Customers may lead a hose or cable of up to 2 kg through our robot's forearm. It must not touch the drive shaft that spins there, a tube of 47 mm bore. Please design a fixed lining for that shaft.

Take the front mouth of the hole, at the wrist, as datum. The lining is held there in a bore of 45.1 mm, 4.5 mm long. At the rear it enters a plastic bush of 45.3 mm bore, which begins 569 mm behind the datum and has a shoulder at 576 mm. The bush does not turn with the forearm, so the lining must be able to turn in it, up to 200° either way. It goes in from behind before the bush is fitted. The free way must be at least 40 mm. Lines will be pulled through now and then, so the inside has to be smooth and wear well. One per robot, 1,000 a year.

The lining is a length of aluminium tube, 45 mm outside and 43 inside, sawn to 575 mm. Sawing leaves a sharp inner edge at each end, which can cut a line that is pulled through or bent at the wrist. Both inner edges are therefore rounded to 0.5 mm before the tube is anodised. It has no other features.

The outside fits the 45.1 mm front bore with room for adhesive, and leaves 1 mm all round to the spinning shaft. The 1 mm wall keeps the way at 43 mm. Stock tube may be about 0.1 mm oversize and the hard coating adds about 0.05 mm to the diameter, which together would jam in the front bore. The tube is therefore ordered to measure 44.9 to 45.0 mm outside when coated. The model is drawn at the upper limit, and a comment in the program gives both.

That wall is stiff enough. With 2 kg hung at the middle of 560 mm it sags about 0.03 mm, far less than the gap.

Flush with the front mouth, the tube reaches 6 mm into the rear bush and stops 1 mm short of its shoulder. It is fixed at one end only and free to turn and grow at the other.

Hard anodising gives the bore a surface that cables do not score. Aluminium 6061-T6 takes that coating well and weighs little out on the forearm.

CAD program (FreeCAD, mm):

```python
"""Guide sleeve. Stands still inside the spinning drive shaft, so that a cable led through the arm lies on nothing that runs.

Z = 0 is the rear end; Z runs forward to the front mouth, the brief's datum, at Z = 575.
"""

import FreeCAD as App
import Part
from FreeCAD import Vector

FOREARM_LENGTH = 640
PASSAGE, SLEEVE_WALL = 45, 1  # the outside measures 44.9 to 45.0 when coated
ROLL_REAR = 12
CASE_DEPTH = 52
FORK_THROAT = -108
SLEEVE_SPAN = (ROLL_REAR - CASE_DEPTH - 3, FOREARM_LENGTH + FORK_THROAT)
EDGE_RADIUS = 0.5  # on the inner edge of each end, before anodising, so that it cuts no line

length = SLEEVE_SPAN[1] - SLEEVE_SPAN[0]
part = Part.makeCylinder(PASSAGE / 2, length)
part = part.cut(Part.makeCylinder(PASSAGE / 2 - SLEEVE_WALL, length + 2, Vector(0, 0, -1)))
inner_edges = [
    e for e in part.Edges
    if isinstance(e.Curve, Part.Circle) and e.Curve.Radius < PASSAGE / 2 - SLEEVE_WALL / 2
]
part = part.makeFillet(EDGE_RADIUS, inner_edges)

result = part
Part.show(result)
```
